This is the tread of a hand-pushed measuring wheel, and its rolling length is the tool's measure.

- One turn must roll 1,000 mm, within 5 mm.
- It sits on an ABS rim 17 mm wide. From the axle, the rim's outside is at radius 151.1 mm at the edges and 151.2 mm beside a central rib. The rib stands 2.5 mm high and is 2.6 mm thick at its root.
- It carries about 110 N to the ground, and a side push of 50 N at the tread.
- It must not creep round the rim or roll off it.
- It runs on tarmac, gravel and wet grass, and lives in a hot van.
- 20,000 a year.

The roll fixes the outside: 1,000 ± 5 mm a turn means a radius between 158.4 and 159.9 mm. I set 159 mm, which rolls 999 mm and leaves about 0.6 mm for squash and wear before the measure runs short.

A stretched-on ring could creep, so I mould TPE straight over the rim, in a second tool that shuts on the rim's sides. The material closes round the central rib, and a side push then bears on the rib's flank instead of on the bond alone. That leaves 7.8 mm of rubber on the rim and 5.3 mm over the rib.

The tread is crowned by 0.2 mm, highest in the middle, so on a hard road it rolls on the radius that I set. The tool parts on that crown. The outer edges are rounded to 1.5 mm.

CAD program (CadQuery, mm):

```python
"""Tyre."""

import cadquery as cq

WHEEL_R = 159
RIM_R = 151.2
TYRE_W = 17

half = TYRE_W / 2
side = [(RIM_R - 0.1, half), (RIM_R, 1.3), (RIM_R + 2.5, 1.2)]  # the rib keys the tyre
tread = [(WHEEL_R - 0.2, -half), (WHEEL_R, 0), (WHEEL_R - 0.2, half)]

tyre = (
    cq.Workplane("XZ")
    .polyline(side + [(r, -z) for r, z in side[::-1]] + tread)
    .close()
    .revolve(360, (0, 0), (0, 1))
    .edges("%CIRCLE")
    .edges(cq.selectors.RadiusNthSelector(-2))  # the shoulders, just inside the crown
    .fillet(1.5)
)

result = tyre
```
